- One sits at each end of a motor's rotor. It closes off the magnets and gives a place to correct the balance by about 1.5 g mm, by adding putty of 2 g/cm³.
- Datum: the face that goes onto the shaft first, z = 0. Both rings go on from the rear, so the core lies at z = 0 of the rear ring and on the far side of the front one.
- Shaft: seat 15.03 mm across; the ring must sit tight without a key.
- Magnets: they end 0.1 mm from the ring, 28.9 mm across over their tops. Their flux must not be short-circuited.
- Glass banding of 28.9 mm inside diameter is wound over the magnets and laps 2 mm onto the ring.
- Axial room at the front ring: 2.5 mm, between the core and a collar on the shaft.
- Up to 4500 rpm, about 100 °C.
- 24,000 a year.

With magnets 0.1 mm away a steel ring would short their flux, so the ring is brass C360, which also turns and drills quickly. It is turned and parted off from bar, then drilled.

The outside is 28.9 mm, level with the magnets, so the banding runs on without a step. The ring is 2.5 mm thick, which fills the room at the front. Its outer chamfer of 0.3 mm leaves 2.2 mm of straight rim; the 2 mm lap bears on all its width at the rear ring and on 1.7 mm at the front one, where the chamfer is toward the core. The bore is 15.00 mm. Its 0.03 mm of interference opens when the ring is heated by 150 K, and it grips on cooling.

Twelve through holes of 3.5 mm lie on a 23 mm circle. One full hole holds about 0.05 g, or 0.55 g mm, and six neighbours together give about 2.1 g mm. The wall to the rim is 1.2 mm, and 2.45 mm stays between holes.

The part in CadQuery (millimetres):

```python
"""Balance ring. The holes take balancing putty."""

import cadquery as cq

EDGE = 0.3
CORE_SEAT_D = 15
CORE_D = 22.9
MAGNET_T = 3
ROTOR_D = CORE_D + 2 * MAGNET_T
BALANCE_T, BALANCE_CIRCLE, BALANCE_HOLE, BALANCE_HOLES = 2.5, 23, 3.5, 12

bore = CORE_SEAT_D / 2
ring = (
    cq.Workplane("XZ")
    .polyline([
        (bore + EDGE, 0),
        (ROTOR_D / 2, 0),
        (ROTOR_D / 2, BALANCE_T - EDGE),
        (ROTOR_D / 2 - EDGE, BALANCE_T),
        (bore, BALANCE_T),
        (bore, EDGE),
    ])
    .close()
    .revolve(360, (0, 0, 0), (0, 1, 0))
    .faces(">Z")
    .workplane(origin=(0, 0, 0))
    .polarArray(BALANCE_CIRCLE / 2, 0, 360, BALANCE_HOLES)
    .hole(BALANCE_HOLE)
)

result = ring
```
